- The disc joins a rail wheel's drum to the sleeve that drives it. All positions are from the sleeve's axis and the shoulder where its diameter drops from 32 to 28.5 mm.
- The sleeve is stainless steel. The disc sits on the 28.5 mm part, against the shoulder, and never comes off.
- The drum's 2.5 mm web lies flat on the disc's outer face, held by four M6 × 10 screws at 42 mm radius, 90 degrees apart.
- Openings in the web start at 60 mm radius and must stay clear.
- With the tyre off, a fitter changes the drum with one spanner, from outside.
- Torque: up to 30 N m at the motor's peak, if one wheel has all the grip. Wheel load 165 N.
- Wet rails and crop chemicals.
- 1,200 a year, four to a cart.

Because the disc is welded to a stainless sleeve and gets wet, it is 304 too, and is passivated after welding. A flat ring can be laser cut, which wastes less than turning a flange 104 mm across from the sleeve's bar.

The thickness comes from the threads. With one spanner there can be no loose nuts, so the M6 holes are tapped in the disc itself, and 6 mm gives one diameter of thread. The screws' 10 mm pass the 2.5 mm web and the disc with 1.5 mm to spare.

The 28.7 mm bore has 0.2 mm of play on the sleeve, and the shoulder sets the disc square for the weld. The rim, at 52 mm radius, leaves 7 mm outside the screw holes and stays 8 mm inside the drum's openings.

The torque is a light load: 30 N m at 42 mm is 714 N, or 179 N for each screw.

The model, in build123d:

```python
"""Hub disc."""

from build123d import *

SHOULDER_D = 28.5
DISC_D = 104
DISC_T = 6
DISC_BOLTS_AT = 42
DISC_BORE = SHOULDER_D + 0.2


def disc(d, plane=Plane.XY, bore=0):
    with BuildSketch(plane) as sketch:
        Circle(d / 2)
        if bore:
            Circle(bore / 2, mode=Mode.SUBTRACT)
    return sketch.sketch


DISC_BOLTS = [(x * DISC_BOLTS_AT, y * DISC_BOLTS_AT) for x, y in ((1, 0), (0, 1), (-1, 0), (0, -1))]

with BuildPart() as hub:
    extrude(disc(DISC_D, bore=DISC_BORE), DISC_T)
    with Locations(*DISC_BOLTS):
        Hole(3)

result = hub.part
```
